On a dispenser's scale, a pointer is slid to the dose and then clamped. This part does the clamping, by hand and without tools.

Measure from the pointer's outer face, a flat ring 11.8 mm across with a 4.7 mm hole. Through the hole comes the stud of a toothed stop, thread 4.5 x 1.25 mm, ending 9 mm above the face. Screwing down draws the stop's teeth into their track; three quarters of a turn back must free them.

Fingers in wet gloves apply about 100 N mm. When the pump is pulled hard against its end stop, the teeth wedge apart and load the stud with 42 N. The part sees acid splashes and steam at 121 °C, and we need 20,000 a year.

A small knob with a blind thread is enough. The thread is 10 mm deep, 1 mm more than the stud's length, so the knob always clamps on the pointer and never on the stud's end. All 9 mm of stud are used, about seven turns. Clamping with 100 N mm pulls with roughly 70 N; even with the 42 N added, that length sees less than 2 MPa of shear, low enough for plain PP. PP also stands the acid and the steam. The cavity forms the outside while the core unscrews. Its tip has to pass the thread's crests, which leave only about 4.5 - 1.08 x 1.25 = 3.15 mm, so the plain hole is 3 mm wide from the thread's end at 10 mm up to its floor at 12.5 mm. A hole that only tapered from 4.5 to 3.9 mm there would need a tip at least 0.75 mm too wide, which would tear the crests.

The foot is 11 mm across, just inside the pointer's face. Above it the body narrows from 9.8 to 6.8 mm over a total height of 15 mm, which leaves room for two fingertips. At the wide end 100 N mm needs about 10 N from each finger. Twelve shallow flutes give wet gloves a hold; they lean with the taper and run out at the top, so the knob leaves the cavity straight.

The part in CadQuery (millimetres):

```python
"""Knob. Built along z from its bearing face."""

import cadquery as cq

STUD_D = 4.5
STUD_END = 31
POINTER_TOP = 22
KNOB_D = 11
KNOB_END = 37
KNOB_FLUTES = 12
CORE_TIP_D = 3  # passes the thread's crests as the core unscrews

length, r = KNOB_END - POINTER_TOP, STUD_D / 2

flute_section = (
    cq.Sketch()
    .polygon([(0, 0), (0.6, 0), (0.45, length), (0, length), (0, 0)])
    .vertices(">X")
    .fillet(0.5)
)
flute = (
    cq.Workplane("XZ")
    .placeSketch(flute_section)
    .revolve(360, (0, 0, 0), (0, 1, 0))
    .rotate((0, 0, 0), (0, 1, 0), -7.5)
    .translate((5.05, 0, 3.5))
)

p = (
    cq.Workplane("XZ")
    .polyline([
        (r, 0), (KNOB_D / 2, 0), (KNOB_D / 2, 1.5), (4.9, 3.5), (3.4, length),
        (1.6, length), (1.4, length - 0.5), (0, length - 0.5),
        (0, length - 2.5), (CORE_TIP_D / 2, length - 2.5),
        (CORE_TIP_D / 2, STUD_END - POINTER_TOP + 1), (r, STUD_END - POINTER_TOP + 1),
    ])
    .close()
    .revolve(360, (0, 0, 0), (0, 1, 0))
    .faces(">Z")
    .edges(cq.selectors.RadiusNthSelector(-1))
    .fillet(0.7)
)
for i in range(KNOB_FLUTES):
    p = p.cut(flute.rotate((0, 0, 0), (0, 0, 1), i * 360 / KNOB_FLUTES))

result = p
```
